Every machine must show its maker, type, serial number, year, voltage and power, air pressure and mass: seven lines that can be read from a standing position. The sign goes on the flat, powder-coated front panel, in the 130 mm high band between a row of screw heads and the top edge, where sleeves brush past it. One is needed a year, for a dry hall, and it must stay legible for the machine's life.

Seven lines of 3 mm letters, with 2 mm between them, take about 35 mm. A plate 45 mm high leaves a border of 5 mm above and below, and 85 mm of width holds a type name or a serial number on one line. It fits easily in the free band.

The plate lies flat on the panel and carries no load, so 0.8 mm is enough, and it can be glued without holes. Corners of 3 mm radius do not catch on sleeves.

Aluminium 5052 does not rust, and a 12 µm anodised layer resists rubbing. The blank is cut by laser and tumbled to take the burr off its edges before it is anodised.

A blank plate would show none of the seven lines, and sleeves would rub letters that were only printed on it. So after anodising, and before the plate is glued on, the lines are engraved, 3 mm high and 0.2 mm deep, and filled with black paint, which then lies below the surface that sleeves rub. Under the letters 0.6 mm of metal remains. The serial number and the year change with each machine, so the program draws the blank, and the text of all seven lines goes to the engraver with the order for each plate.

The part in build123d (millimetres):

```python
"""Rating plate."""

import math
from collections import defaultdict
from build123d import *

UP = (0, 0, 1)
CUT = Mode.SUBTRACT
G18 = 9.73  # G1/8 port
THREAD_PITCH = {G18: 0.907, 3: 0.5, 4: 0.7, 5: 0.8, 6: 1.0, 8: 1.25, 12: 1.75}
RATING_PLATE = (85, 45, 0.8)  # the blank; after anodising, seven lines are engraved 3 high and 0.2 deep, and filled with black paint


def aim(at, way, x_dir=None):
    return Plane(origin=Vector(at), x_dir=x_dir, z_dir=Vector(way)).location


def core_of(hole):
    """Diameter and depth of what the drill leaves."""
    pitch = THREAD_PITCH[hole.tap] if hole.tap else 0
    return round(hole.d - pitch + 0.001, 1) if hole.tap else hole.d, hole.depth + (0 if hole.through else 3 * pitch)


def drill(holes):
    patterns = defaultdict(list)
    for hole in holes:
        patterns[hole._replace(at=None, along=None)].append(aim(hole.at, hole.along))
    for hole, places in patterns.items():
        core, depth = core_of(hole)
        mouth = [(hole.head / 2, 0), (hole.head / 2, hole.head_depth), (hole.d / 2, hole.head_depth)] if hole.head else [(hole.d / 2, 0)]
        if hole.sink:
            mouth[-1:] = [(hole.sink / 2, hole.head_depth), (hole.d / 2, hole.head_depth + (hole.sink - hole.d) / 2 / math.tan(math.radians(hole.cone / 2)))]
        floor = [(0, depth)] if hole.through else [(core / 2, hole.depth), (core / 2, depth)] * bool(hole.tap) + [(0, depth + 0.3 * core)]
        tool = Solid.revolve(Face(Wire.make_polygon([(r, 0, z) for r, z in [(0, 0), *mouth, (hole.d / 2, hole.depth), *floor]])), 360, Axis.Z)
        with Locations(*places):
            add(tool, mode=CUT)


def outline(corners, plane=Plane.XY, radius=0):
    """A closed sketch; a third number rounds that corner."""
    with BuildSketch(plane, mode=Mode.PRIVATE) as sketch:
        with BuildLine():
            Polyline(*[c[:2] for c in corners], close=True)
        make_face()
        for x, y, r in [(*c, radius)[:3] for c in corners]:
            if r:
                fillet(sketch.vertices().sort_by_distance((x, y, 0))[0], r)
    return sketch.sketch


def rectangle(x, y):
    (x0, x1), (y0, y1) = [s if isinstance(s, tuple) else (-s / 2, s / 2) for s in (x, y)]
    return [(x0, y0), (x1, y0), (x1, y1), (x0, y1)]


corners = rectangle(*RATING_PLATE[:2])
thickness = RATING_PLATE[2]
holes = ()
radius = 3

with BuildPart() as part:
    extrude(outline(corners, radius=radius), amount=thickness, dir=UP)
    drill(holes)

result = part.part
```
